Four fittings pass through the glass hull of a deep-sea float. Each has a metal head outside, and this part seals that head to the glass.

- Glass side: a ground flat 30 mm across with a 15 mm hole. The glass can't be grooved.
- Fitting side: a plain flat head, bearing out to at least 22 mm diameter, on a 12 mm stem that passes through the part. The head has no groove either.
- Both joints must keep out the sea at 716 bar, the hull's limit, and also seal at the surface, where only a nut and a slight vacuum press them together.
- The part spreads the head's load on the glass and stays within the ground flat.
- Years in seawater, against titanium fittings.
- 320 a year.

Neither neighbour can hold a seal, so this ring carries both. It is grade 2 titanium, like the fittings, so there is no galvanic pair in the crevice. I turn it from bar, 29 mm across and 4 mm thick, with a 12.1 mm bore; the grooves are turned too.

The glass face takes a 20 x 2 O-ring in a groove 1.55 deep, the head's face a 15 x 1.5 ring in one 1.15 deep. Both are squeezed by about 23%, so they seal before the sea helps. Each ring rests on its groove's inner wall, the way the sea pushes it. The grooves lie at different diameters, so at least 2.45 mm of metal stays under each.

The highest pressure is under the head. If the land inside the groove took everything, 71.6 MPa over a 15 mm circle is 12.7 kN on 62 mm², or 205 MPa. Grade 2 yields at about 275.

CAD program (build123d, mm):

```python
"""Port washer."""

from build123d import *

PORT_BORE = 12.1
WASHER_D = 29
WASHER_T = 4
GLASS_GROOVE = (20, 25.4)
GLASS_GROOVE_DEPTH = 1.55
STEM_GROOVE = (15, 19)
STEM_GROOVE_DEPTH = 1.15


def stepped(z, *steps, edge=0.5, bore=False, floor=None):
    """The outline (diameter, z) of steps given as (diameter, end), with a lead-in on each proud corner; a blind bore ends square at its floor."""
    way, outline = -1 if bore else 1, []
    for k, (d, end) in enumerate(steps):
        first, last = (not 0 <= n < len(steps) or way * (d - steps[n][0]) > 2 * edge + 0.2 for n in (k - 1, k + 1))
        outline += [(d - 2 * way * edge, z), (d, z + edge)] if first and z != floor else [(d, z)]
        outline += [(d, end - edge), (d - 2 * way * edge, end)] if last and end != floor else [(d, end)]
        z = end
    return outline


def half(outline):
    """Half the section of a round piece, between its outline and the axis."""
    with BuildSketch(Plane.XZ) as sketch:
        Polygon((0, outline[0][1]), *[(d / 2, z) for d, z in outline], (0, outline[-1][1]), align=None)
    return sketch.sketch


def band(inner, outer, z0, z1):
    """Half the section of a ring or groove."""
    with BuildSketch(Plane.XZ) as sketch:
        Polygon((inner / 2, z0), (outer / 2, z0), (outer / 2, z1), (inner / 2, z1), align=None)
    return sketch.sketch


PORT_WASHER = stepped(0, (WASHER_D, WASHER_T), edge=0.3)

with BuildPart() as washer:
    revolve(half(PORT_WASHER))
    Hole(PORT_BORE / 2)
    revolve(band(*STEM_GROOVE, WASHER_T - STEM_GROOVE_DEPTH, WASHER_T), mode=Mode.SUBTRACT)
    revolve(band(*GLASS_GROOVE, 0, GLASS_GROOVE_DEPTH), mode=Mode.SUBTRACT)

result = washer.part
```
